Stacked outdoor energy modules exchange data over two small plug-in contacts beside the power pins. This is the male one, which points down from the roof of a plastic well.

- **Datum:** the roof's surface. It has a recess 8.2 mm across and 1.5 mm deep, then a 6.2 mm hole up through a boss that ends 7.5 mm above the roof.
- **Order:** the power pins' tips are 21.5 mm below the roof. The data tips must stay 3 mm behind them, so that data connects last.
- **Socket:** its mouth is 8 mm below the roof when the modules are stacked. It takes a 3 mm pin in a sprung band that narrows to 2.7 mm, 6 mm inside the mouth.
- **Wire:** 0.33 mm², 0.05 A, joined above the boss before the pin is fitted from below.
- **Load:** the push of the band at each stacking, and its pull when the modules are parted.
- **Sealing:** the space above the roof is a sealed chamber; the well can get wet. The pin is sealed into its hole with epoxy.
- **Yearly need:** 8,000, two in each module.

To connect after the power, the pin stands 21.5 − 3 = 18.5 mm below the roof. It then enters the socket by 10.5 mm. Less the 1 mm taper at its tip, full diameter reaches 9.5 mm deep, 3.5 mm past the narrowest part of the band. The tip starts at 1.5 mm across, so it finds the 2.7 mm band easily.

A collar of 8 × 1.5 mm fills the recess flush with the roof. It bears on a ledge 0.9 mm wide, which takes the push of stacking. The collar is round, because a wire puts no torque on it as a screw would.

The 6 mm body runs through the boss and ends 0.5 mm above it. From there a 3.5 mm barrel takes the wire in a bore 1.5 mm wide and 6 mm deep. The wire is soldered in, not crimped: its strands are only about 0.8 mm across, and C360 tends to crack when a 1 mm wall is squeezed down so far. This bore stops 2 mm short of the body, so the pin stays solid between the wet well and the dry chamber. Epoxy fills the 0.1 mm gap round the body. It also holds the pin when the modules are parted, as the collar stops only the upward push.

At 0.05 A conductivity hardly matters. Free-cutting brass C360 is turned quickly from round bar, and silver plating keeps the contact's resistance low. Silver tarnishes, but the band wipes the pin at each stacking.

CAD program (FreeCAD, mm):

```python
"""Signal pin, drawn tip up, the other way up from its use. The tip is at z = 0 and the roof's surface at z = -18.5."""

import FreeCAD as App
import Part
from FreeCAD import Vector

COLLAR = 1.5
PIN_REACH = 18.5  # from the roof's surface to the tip; 3 less than the power pins, so that data connects last
CONTACT = (3, 6, 3.5, 1.5, 8)  # pin, body, barrel, its bore and length
SEAT = 8


def turned(*profile):
    points = [Vector(r, 0, z) for r, z in profile]
    face = Part.Face(Part.makePolygon(points + points[:1]))
    return face.revolve(Vector(0, 0, 0), Vector(0, 0, 1), 360)


def pin_profile(reach):
    """Radius and height along a pin, from its tip at z = 0: pin, collar, body and the barrel for the wire."""
    pin, body, barrel, _, tail = CONTACT
    widest, step, end = body / 2 + 1, -reach - COLLAR, -reach - SEAT
    return [(pin / 4, 0), (pin / 2, -pin / 3), (pin / 2, -reach), (widest, -reach), (widest, step), (body / 2, step), (body / 2, end),
            (barrel / 2, end), (barrel / 2, end - tail)]


def contact(profile):
    """A turned contact whose far end takes a soldered wire."""
    _, _, _, wire, tail = CONTACT
    end = profile[-1][1]
    part = turned((0, 0), *profile, (0, end))
    return part.cut(Part.makeCylinder(wire / 2, tail - 2, Vector(0, 0, end)))


result = contact(pin_profile(PIN_REACH))
Part.show(result)
```
